A 10 mm cable hose runs along the outside of a robot arm. It must be held near the arm, yet slide lengthwise as the joints bend, and a fitter should be able to press it in or pull it out by hand while the holder stays on the arm.

Each holder sits on a painted aluminium wall 4 mm thick, with one M3 thread at its datum point; the screw is a button head, M3 × 8, with a head 1.7 mm high. The hose passes straight over that point. Forces are small: the hose's weight and the tug of a moving arm. Oil and disinfectant get on it.

Three go on each arm, which makes 900 a year.

Pressing a hose in by hand means an open ring that springs. I print it in PETG, which bends without cracking, fully filled. It lies on its side in the printer, so the layers follow the ring and the arms flex along them instead of splitting between them.

The ring's bore is 11.2 mm, so the 10 mm hose slides with 0.6 mm all round. Its mouth is 7 mm wide: the hose has to squeeze through and does not fall out. The ring is 2.9 mm thick and 10 mm long.

The foot is 4 mm thick under the screw head, which leaves 4 mm of the M3 × 8 for the arm's wall. The screw goes in through the open ring, into a 6.5 mm counterbore. The hose's centre is 11 mm above the wall, so its underside runs just over the screw's rounded head, and may touch it when the hose sags.

The part in CadQuery (millimetres):

```python
"""Hose clip."""

import cadquery as cq

HOSE_D = 10
CLIP_FOOT = 4
CLEAR = {2.5: 2.9, 3: 3.4, 4: 4.5, 5: 5.5, 6: 6.6, 8: 9}


def clip_height(d):
    return CLIP_FOOT + 2 + d / 2


def make_hose_clip(d=HOSE_D):
    """An open ring on a screwed foot; the hose runs along x and slides in it."""
    height = clip_height(d)
    m, above = 3, 5
    clip = (
        cq.Workplane("YZ")
        .moveTo(0, height).circle(d / 2 + 3.5).extrude(5, both=True)
        .moveTo(0, height / 2).rect(10, height).extrude(5, both=True)
        .moveTo(0, 1.5 * height).rect(0.7 * d, height).extrude(5, both=True, combine="cut")
        .moveTo(0, height).circle(d / 2 + 0.6).extrude(5, both=True, combine="cut")
    )
    # Clearance hole under the screw head's seat, and room for the head above it.
    return (
        clip.copyWorkplane(cq.Workplane("XY", origin=(0, 0, CLIP_FOOT + above)))
        .cboreHole(CLEAR[m], 1.5 * m + 2, above)
    )


result = make_hose_clip()
```
